A robot's status light shines up through a slot in its ABS deck. The part must close the slot, guide the light and house the light board, sealed for good at 3 m depth. Datum is the slot's middle at the height of the deck's main underside; x forward, z up.

From 5 mm behind the slot's centre line forward, the underside steps up 3.5 mm. There the slot is 4.0 mm wide; it narrows by 2 degrees a side going up, and is 136 mm long. It bows forward: its ends lie 6.6 mm behind its middle. The deck's outer surface is about 6 mm up. Below the deck, a wall follows the slot 3 mm ahead of its centre line. Free space runs 25 mm back and 15 mm down, but only 12 mm down beyond 42 mm to either side of the middle, where foam floats lie.

The board is 13 x 110 x 1.2 mm, with LEDs up to 3 mm high and a 4 mm lead that leaves downward. Expect full sun. 30,000 a year.

Light guide and housing can be one translucent piece, which leaves no joint between them to leak. It is injection moulded in PC, which is clear and tough. Full sun yellows plain PC and makes it brittle, so the grade must be UV-stabilised.

The upper part is a curved bar that follows the slot with 0.15 mm of play, and stands slightly proud of the deck. Its 2 degree taper matches the slot and also releases it from the mould.

Below the deck it widens into a tray, 139 mm long and 11.5 mm deep, open downward. That leaves 0.5 mm over the floats. The tray reaches only 2.4 mm ahead of the slot's centre line, to clear the wall, and 21 mm behind it. Behind the step in the deck, its broad roof gives a face to bond, 16 mm deep in the middle and 8 mm at the ends. Walls and roof are 1.8 mm thick.

Two small blocks in the tray set the board 4 mm below the roof, which leaves room for the LEDs. But the brief's board is straight and the bar is bowed: at the middle a straight board ends 3.6 mm behind the bar, so no LED there stands under it, and little light gets up. The board's designer is therefore asked to bow its front edge like the slot, 5.7 mm further forward at the middle and 1.3 mm at the ends, and to set the LEDs within 2 mm of that edge, where they stand under the bar. With its rear edge still straight, the board becomes 18.7 mm deep at the middle and 14.3 mm at the ends. The tray suits it: its front wall clears the bowed edge by almost 0.4 mm, and the blocks meet the board behind the LEDs. With its mouth turned up, the tray serves as the casting mould for clear resin that seals the board and the root of its lead.

The model, in CadQuery:

```python
"""Light lens, drawn in the top shell's own coordinates: the brief's datum lies at x 193, y 0, z 52.5."""

import math
import cadquery as cq

SIDES = (-1, 1)  # right, left
X = cq.Vector(1, 0, 0)
WALL = 3
BELT_Z, LEDGE, RIM_Z = 28, 55.5, 59
UPPER = [(BELT_Z, -210.5, 222.5, 142, 66, 54), (38, -207, 214.7, 138.3, 64, 54), (47, -203.7, 206.8, 133, 62, 54), (LEDGE, -200.5, 198.5, 126.5, 60, 53)]
RIM = [UPPER[-1], (57.8, -199.5, 196, 124.4, 59.5, 52), (RIM_Z, -198, 193.5, 122, 59, 51)]
LIGHT_X, LIGHT_W = (191, 195), 68
LIGHT_TRAY, LIGHT_BOARD, LIGHT_BOARD_Z = (172, 41), (13, 110, 1.2), 45.5
LIGHT_BOARD_X = LIGHT_TRAY[0] + 2.4 + LIGHT_BOARD[0] / 2  # the middle of the board without its bow, which reaches up to 5.7 further forward


def slope(degrees):
    return math.tan(math.radians(degrees))


def plan(z, x0, x1, y0, y1, r=0):
    """A rectangle at height z; its corners have radius r."""
    sketch = cq.Sketch().rect(x1 - x0, y1 - y0)
    if r:
        sketch = sketch.vertices().fillet(r)
    return sketch.moved(cq.Location(((x0 + x1) / 2, (y0 + y1) / 2, z)))


def pad(x, y, z, r=0, draft=1):
    """A rib, pad or pocket over the ranges x and y that narrows from z[0] to z[1]."""
    (x0, x1), (y0, y1), d = x, y, abs(z[1] - z[0]) * slope(draft)
    start = plan(z[0], x0, x1, y0, y1, r)
    end = plan(z[1], x0 + d, x1 - d, y0 + d, y1 - d, r and max(r - d, 0.5))
    return cq.Workplane("XY").placeSketch(start, end).loft(ruled=True)


def about(middle, half):
    return middle - half, middle + half


def grown(span, by):
    return span[0] - by, span[1] + by


def outline(z, x0, x1, w, rear, front):
    """The body's plan at height z: bowed ends, full corners and straight flanks."""
    def end(x, way, corner, bow):
        start = cq.Vector(x + way * bow, w - corner, z)
        knee = cq.Vector(start.x + way * 2 * bow * corner / start.y, w, z)
        return cq.Vector(x - way * bow, 0, z), start, knee, knee + X * (way * corner)

    def o(p):
        return cq.Vector(p.x, -p.y, z)

    (a, b, c, d), (h, g, f, e), m = end(x0, 1, rear, 4), end(x1, -1, front, 7), cq.Vector(0, w, z)
    runs = [(o(b), a, b), (b, c, d), (d, m), (m, e), (e, f, g), (g, h, o(g)), (o(g), o(f), o(e)), (o(e), o(m)), (o(m), o(d)), (o(d), o(c), o(b))]
    return cq.Wire.assembleEdges([cq.Edge.makeBezier(list(run)) if len(run) > 2 else cq.Edge.makeLine(*run) for run in runs])


def inset(row, d):
    z, x0, x1, w, rear, front = row
    return z, x0 + d, x1 - d, w - d, rear - d * 0.7, front - d * 0.7


def skin(rows, d=0):
    """The solid through rows of the body's plan, d inside them."""
    return cq.Workplane(obj=cq.Solid.makeLoft([outline(*inset(row, d)) for row in rows], True))


def light_bar(play, z):
    """The curved strip of the status light."""
    def rows(x, way, extra=0):
        return [(h + e, -100, x + way * (play - (h - z[0]) * slope(2)), 122, 20, 52) for h, e in zip(z, (-extra, extra))]

    return (
        skin(rows(LIGHT_X[1], 1))
        .cut(skin(rows(LIGHT_X[0], -1, extra=1)))
        .intersect(pad((150, 210), about(0, LIGHT_W + play), z, draft=2))
    )


def light_tray(z, d=0):
    """The outline of the tray under the light strip, d inside it; it opens downward."""
    rows = [(h, -100, LIGHT_X[1] + 0.2 + (z[1] - h) * slope(1), 122, 20, 52) for h in z]
    return skin(rows, d).intersect(pad((LIGHT_TRAY[0] + d, 220), about(0, LIGHT_W + 1.5 - d), grown(z, 1), 3 - d))


roof = LEDGE - WALL
lens = (
    light_bar(0, (roof - 1, RIM_Z + 2))
    .intersect(skin([(z + 0.7, *rest) for z, *rest in [UPPER[-2], *RIM]], -0.4))
    .union(light_tray((LIGHT_TRAY[1], roof)))
    .cut(light_tray((LIGHT_TRAY[1] - 1, roof - 1.8), 1.8))
)
for s in SIDES:
    lens = lens.union(pad(about(LIGHT_BOARD_X, 4), about(s * (LIGHT_BOARD[1] / 2 - 1.5), 0.8), (roof - 1, LIGHT_BOARD_Z + LIGHT_BOARD[2])))

result = lens
```
